- Fixing point for a rubber-lined clip that holds hoses or tubes to the side of a boom's head plate.
- The head plate is 10 mm thick, painted after welding, and must not be drilled for this.
- The clip's foot is 15 mm wide and 2 mm thick, held by one M6 × 10 screw. It must lie 10 mm off the plate's face to suit the lines' path.
- Load: the weight of two hoses and an occasional tug.
- Two per machine, so 400 a year.

A small welded block gives the screw its thread and leaves the head plate whole. It is 10 mm thick, as the clip's position asks. The screw goes 8 mm into it after passing the clip's foot, and stops 2 mm short of the plate.

The block is 20 mm square, so it carries the 15 mm foot over its full width, and 7 mm of steel remains between thread and edge. The corners are rounded by 3 mm. It is laser-cut from S355 like the plate it sits on.

The M6 hole is drilled right through before welding, which spares the head plate, and tapped afterwards, since heat and spatter so close by would spoil a finished thread. By then the plate closes the hole, and only 2 mm, or two threads, is left below the screw. The thread is therefore finished with a bottoming tap: the longer lead of an ordinary one could stop the screw before it grips the clip.

CAD program (build123d, mm):

```python
"""Clip pad."""

from math import radians, sin, tan
from build123d import *

CLIP_PAD = (20, 10)


def rounded(corners, closed=True):
    """Lines through corners (x, y), with an arc where a corner is (x, y, radius)."""
    points, runs = [Vector(*c[:2]) for c in corners], []
    for k, (corner, p) in enumerate(zip(corners, points)):
        if len(corner) < 3 or not corner[2]:
            runs.append([p])
            continue
        back, ahead = (points[k - 1] - p).normalized(), (points[(k + 1) % len(points)] - p).normalized()
        half, r = radians(back.get_angle(ahead)) / 2, corner[2]
        runs.append([p + back * (r / tan(half)), p + (back + ahead).normalized() * (r / sin(half) - r), p + ahead * (r / tan(half))])
    return chain(runs, closed)


def chain(runs, closed=True):
    """Points and three-point arcs, joined by lines."""
    edges = []
    for k, run in enumerate(runs):
        if len(run) == 3:
            edges.append(Edge.make_three_point_arc(*run))
        following = runs[(k + 1) % len(runs)][0]
        if (closed or k < len(runs) - 1) and (following - run[-1]).length > 1e-6:
            edges.append(Edge.make_line(run[-1], following))
    return Wire(edges)


def outline(corners):
    face = Face(rounded(corners))
    return face if face.normal_at().Z > 0 else -face


def rectangle(w, h, r=0):
    return outline([(-w / 2, -h / 2, r), (w / 2, -h / 2, r), (w / 2, h / 2, r), (-w / 2, h / 2, r)])


def holes(d, spots, plane=Plane.XY):
    """Holes right through the piece, square to the plane."""
    with Locations(*[plane.location * Pos(*spot) for spot in spots]):
        Cylinder(d / 2, 3000, mode=Mode.SUBTRACT)


with BuildPart() as part:
    extrude(rectangle(CLIP_PAD[0], CLIP_PAD[0], 3), amount=CLIP_PAD[1])
    holes(6, [(0, 0)])

result = part.part
```
